Dirt basket of a pool robot, lifted out by hand to be emptied.
- Datum: x from the middle plane, y rearward, z up from the pool floor.
- It stands in a tub: floor z 54.5, brim z 154. Inside, at the brim, x ±124 and y -123 to -41, slightly narrower below. At the rear a sill, z 152 to 154, closes the tub from y -49.1 on. Six ribs with ramps lead the basket down; at the floor they reach in to x ±113.9 and to y -116.4 and -50.6. Water must get away all round.
- Water enters by a spigot in the tub's floor, 170 × 24 outside, centre y -66, top z 67. The basket must find it blind.
- Over the inlet sits a rubber flap, 176 × 33, under a bar with three 2.9 mm screws at x 0 and ±65, y -82.
- Filter cloth, 0.15 thick, 80 high: two panels 206 long, two 46 long.
- A lid lies on top at z 154; 19 mm hooks catch at both ends at z 142.
- Load: 1 kg of wet dirt; flow about 11 m³/h.
- 30,000 a year.

No dirt may slip past the cloth, so I mould the frame over its edges. The four panels lie on the core, four slides shut on them in the windows, and the PP closes at least 3 mm over every edge. PP is tough and stands chlorine.

The basket is 230 × 68 mm at the top and holds about 1.3 litres. It leaves 5.5 to 10 mm to the tub's walls for the water, and passes the sill with 0.4 mm. Its wall is 2 mm with 1° of draft. Twenty windows of 36 × 35 mm in the long sides and four in the ends open about 300 cm² of cloth, which the water passes at 0.1 m/s. Bars 4 to 5 mm wide between them support it.

A socket in the floor slips over the spigot with 0.3 mm of play, through which some of the finest grit can leak. Its mouth is a funnel that catches the spigot up to 2.9 mm off centre. The tub's ribs bring the basket within 1 mm before that, so it finds its place blind. The socket's top carries the flap, which shuts the dirt in when the pump stops.

The upper edges of the end windows lie at z 142, so the lid's hooks need no catches of their own.

The model, in build123d:

```python
"""Basket."""

from math import radians, tan
from build123d import *

def lean(height, draft=1.0):
    return abs(height) * tan(radians(draft))


def span(middle, size):
    return middle - size / 2, middle + size / 2


SEAT_DRAFT = 0.55  # on fits and pilot holes
PILOT = {2.9: 2.3, 3.5: 2.8, 4.2: 3.4}  # for ISO 7049 tapping screws
INTAKE_Y, INTAKE_L, INTAKE_W, INTAKE_Z = -66, 166, 20, 67
BAY_Z = (52.5, 154)
BAY_WALL = 2
BAY_FLOOR_Z = BAY_Z[0] + BAY_WALL
BASKET_Y, BASKET_L, BASKET_W, BASKET_Z, BASKET_WALL, BASKET_R, MESH_T = -83.5, 230, 68, (BAY_FLOOR_Z + 1, BAY_Z[1]), 2, 8, 0.15
MESH_Z, MESH_H, MESH_L, MESH_LAP, WINDOWS = 111, 80, (206, 46), 3, 5
WINDOW_PITCH = (MESH_L[0] - 2) / WINDOWS
HOOK_Z = BASKET_Z[1] - 12
BAR_XS = (-65, 0, 65)
FLAP_Y, FLAP_Z = INTAKE_Y - 16, INTAKE_Z + 0.2 + BASKET_WALL
SUB = Mode.SUBTRACT


def turned(*points):
    """A body of revolution about z through (radius, z)."""
    return Solid.revolve(Face(Wire.make_polygon([(r, 0, z) for r, z in points])), 360, Axis.Z)


def post(d, z0, z1, at=(0, 0), draft=0.75):
    """A boss or a cored hole: d across at z0, with draft toward z1."""
    return Pos(*at) * turned((0, z0), (d / 2, z0), (d / 2 - lean(z1 - z0, draft), z1), (0, z1))


def pilot(screw, mouth, floor, at=(0, 0)):
    """The cored hole for a tapping screw; it has its size halfway down."""
    return post(PILOT[screw] + lean(floor - mouth, SEAT_DRAFT), mouth, floor, at, SEAT_DRAFT)


def block(xs, ys, z0, z1, draft=0.75, corner=0):
    """A pad, rib or pocket with this plan at z0, and draft toward z1."""
    (x0, x1), (y0, y1) = sorted(xs), sorted(ys)
    plans = []
    for z, inset in ((z0, 0), (z1, lean(z1 - z0, draft))):
        plan = Face.make_rect(x1 - x0 - 2 * inset, y1 - y0 - 2 * inset, Plane(((x0 + x1) / 2, (y0 + y1) / 2, z)))
        plans.append(plan.fillet_2d(max(corner - inset, 0.5), plan.vertices()) if corner else plan)
    return Solid.make_loft([plan.outer_wire() for plan in plans], True) if draft else Solid.extrude(plans[0], (0, 0, z1 - z0))


def intake(grow, z0, z1):
    """The inlet's outline, grown by so much; it has its size at the tub's underside, z 52.5, and narrows upward."""
    flare = grow + (BAY_Z[0] - z0) * tan(radians(0.75))
    return block(span(0, INTAKE_L + 2 * flare), span(INTAKE_Y, INTAKE_W + 2 * flare), z0, z1, corner=3 + flare)


def basket_body(inset, z0, z1):
    inset += lean(BASKET_Z[1] - z1)
    return block(span(0, BASKET_L - 2 * inset), span(BASKET_Y, BASKET_W - 2 * inset), z1, z0, 1, BASKET_R - inset)


def mesh_places():
    """The two long panels and the two short ones lie in the inner face of the basket's wall."""
    inset = BASKET_WALL + lean(BASKET_Z[1] - MESH_Z)
    walls = [(BASKET_W, 0), (BASKET_W, 180), (BASKET_L, 90), (BASKET_L, 270)]
    return [Pos(0, BASKET_Y, MESH_Z) * Rot(Z=turn) * Pos(Y=inset - size / 2) * Rot(X=91) for size, turn in walls]


def mesh(length):
    with BuildPart() as part:
        with BuildSketch():
            RectangleRounded(length, MESH_H, 2)
        extrude(amount=MESH_T)
    return part.part


def make_long_mesh():
    return mesh(MESH_L[0])


def make_short_mesh():
    return mesh(MESH_L[1])


def basket_windows():
    """Two rows; the lid's hooks catch in the upper ones of the ends."""
    lower = MESH_Z - MESH_H / 2 + MESH_LAP, MESH_Z - 2
    long = [block(span((k - (WINDOWS - 1) / 2) * WINDOW_PITCH, WINDOW_PITCH - 5), span(BASKET_Y, BASKET_W + 4), *zs, 0)
            for k in range(WINDOWS) for zs in (lower, (MESH_Z + 2, MESH_Z + MESH_H / 2 - MESH_LAP))]
    return long + [block(span(0, BASKET_L + 4), span(BASKET_Y, MESH_L[1] - 2 * MESH_LAP), *zs, 0) for zs in (lower, (MESH_Z + 2, HOOK_Z))]


low, high = BASKET_Z
socket, lead = BAY_WALL + 0.3, 1.4
with BuildPart() as part:
    add(basket_body(0, low, high))
    chamfer(part.faces().sort_by(Axis.Z)[0].edges(), 0.5)
    add([basket_body(BASKET_WALL, low + BASKET_WALL, high), *basket_windows()], mode=SUB)
    add([mesh_place * panel for mesh_place, panel in zip(mesh_places(), [make_long_mesh()] * 2 + [make_short_mesh()] * 2)], mode=SUB)
    # The chimney that sits over the tub's spigot and carries the flap; its mouth is a funnel
    add([intake(socket + BASKET_WALL, low + 1, FLAP_Z), *[block(span(x, 6), (FLAP_Y - 3, FLAP_Y + 3.2), low + 1, FLAP_Z, corner=2) for x in BAR_XS]])
    funnel = block(span(0, INTAKE_L + 2 * (socket + lead)), span(INTAKE_Y, INTAKE_W + 2 * (socket + lead)), low, low + 3, 30, 3 + socket + lead)
    add([intake(socket, low, FLAP_Z - BASKET_WALL), funnel, intake(0, INTAKE_Z - 1, FLAP_Z + 1)], mode=SUB)
    add([pilot(2.9, FLAP_Z, low + 2.5, (x, FLAP_Y)) for x in BAR_XS], mode=SUB)

result = part.part
```
